A vacuum drying chamber is a welded box, 450 mm wide, high and deep inside. This part closes its top or its bottom; both are alike, and 1200 are needed a year.

Measure from the front face of the mouth's rim. The rim's back is at 10 mm, the back wall's inner face at 450 mm. Side and back walls are 4 mm thick stainless steel and meet in round corners of 15 mm inside radius. Their edges end level at the chamber's full inside height.

Two channel ribs, each 50 mm wide, will cross the outside from wall to wall, centred at 140 and 305 mm. They stand on their two legs.

The atmosphere presses with 0.101 N/mm² on the outside while the inside is under vacuum, at up to 200 °C. Water vapour condenses in the chamber when it is cold, and staff wipe it with alcohol. Joints must be leak-tight and leave no crevice inside.

The plate must hold off the atmosphere at 200 °C and survive wet loads without paint, so it is 304 stainless, laser-cut, TIG-welded and passivated.

It is 4 mm thick, like the walls it is welded to. Alone that would not do: a plain 450 mm square would see 0.308 x 0.1013 x 450² / 4² = 395 MPa, far past yield. The ribs divide it into strips. The widest runs from the rear rib's edge at 330 mm to the plate's end at 454 mm: 0.5 x 0.1013 x 124² / 4² = 49 MPa.

The plate lies on the walls' edges instead of between them. It is 458 mm wide, flush with their outer faces, and its rear corners have 19 mm radius to follow the walls round. The seam then lies open to the torch in the chamber's inner corner and can be closed there without a crevice. In front the plate butts on the rim's back.

The model, in OpenSCAD:

```openscad
// Chamber plate.

$fn = 96;

INSIDE = 450;
HALF = INSIDE / 2;
WALL = 4;  // wall
CORNER = 15;
OUTER = HALF + WALL;
REAR = INSIDE + WALL;
RIM_T = 10;

module plate() {
    r = CORNER + WALL;
    linear_extrude(WALL)
        hull() {
            translate([-OUTER, RIM_T])
                square([2 * OUTER, REAR - r - RIM_T]);
            for (x = [-OUTER + r, OUTER - r])
                translate([x, REAR - r])
                    circle(r);
        }
}

plate();
```
